At the rear end of a gripper's motor shaft, this part carries the encoder's magnet and lets a key turn the rotor by hand. Datum: the shaft's end face; plus is to the rear.

- Shaft: 3.5 diameter, with a flat 1.25 from the axis
- Brake: rear face at -3, with a 9 mm bore round the shaft
- Ring magnet: 10 x 5 x 2, magnetised across, rear face at +2.5
- Sensor: beside the magnet, 7.2 from the axis; its board starts at +3 and has a 3.5 mm hole on the axis
- Key: 2.5 mm hexagon, from the rear through the board, against a brake that slips at 60 mN m
- It must come off, so that the brake can be changed
- Speed 3,600 rpm; 1,000 a year

Steel would draw the magnet's field away from the sensor, so the holder is brass, turned from bar with its hexagon broached.

A collar 8 mm across and 4 mm long slips over the shaft with a 3.53 mm bore, 3.5 mm deep. An M2 set screw on the shaft's flat locks it and carries the 60 mN m of the release. It sits 1.5 mm behind the brake, where a key can reach it, and once it is loose the holder pulls off. The collar's first 0.5 mm dips into the brake's bore.

Behind the collar a 4.9 mm spigot, 2 mm long, centres the magnet, which is bonded on. The hexagon socket runs through this spigot, 2.5 mm deep, and leaves about 1 mm of wall at its corners. A chamfer at its mouth guides a key that comes in blind through the board.

The part in CadQuery (millimetres):

```python
"""Magnet holder. A collar that a set screw locks on the rotor shaft's flat; its spigot carries the magnet and takes the release key.

Z runs to the rear from the collar's front end; the shaft's end face, the brief's datum, lies at z = 3.5.
"""

import math
import cadquery as cq

LEAD_IN = 0.3  # chamfer at the mouths of the bore and the hexagon socket
PILOT_PLAY = 0.03  # of the bore on the shaft, on the diameter
SHAFT_LEAD = 0.2
SHAFT_END_D = 3.5
HOLDER_D, HOLDER_COLLAR, HOLDER_SEAT, HOLDER_SPIGOT_D = 8, 4, 3.5, 4.9
RELEASE_SOCKET = 2.55  # for the 2.5 hexagon key that opens the jaws without power
MAGNET_H = 2

height = HOLDER_COLLAR + MAGNET_H
bore_d = SHAFT_END_D + PILOT_PLAY
mouth_r = RELEASE_SOCKET / 2 + LEAD_IN

socket = (
    cq.Workplane("XY", origin=(0, 0, HOLDER_SEAT))
    .polygon(6, RELEASE_SOCKET / math.cos(math.radians(30)))
    .extrude(height)
)
socket_mouth = (
    cq.Workplane("XZ")
    .polyline([(0, height - mouth_r), (mouth_r, height), (0, height)])
    .close()
    .revolve(360, (0, 0), (0, 1))
)
set_screw = cq.Workplane("YZ", origin=(0, 0, HOLDER_COLLAR / 2)).circle(2 / 2).extrude(HOLDER_D / 2)  # tapped M2

result = (
    cq.Workplane("XY")
    .circle(HOLDER_D / 2)
    .extrude(HOLDER_COLLAR)
    .union(cq.Workplane("XY").circle(HOLDER_SPIGOT_D / 2).extrude(height))
    .faces(">Z")
    .edges()
    .chamfer(SHAFT_LEAD)
    .faces("<Z")
    .workplane(origin=(0, 0, 0))
    .cskHole(bore_d, bore_d + 2 * LEAD_IN, 90, depth=HOLDER_SEAT)
    .cut(socket_mouth)
    .cut(socket)
    .cut(set_screw)
)
```
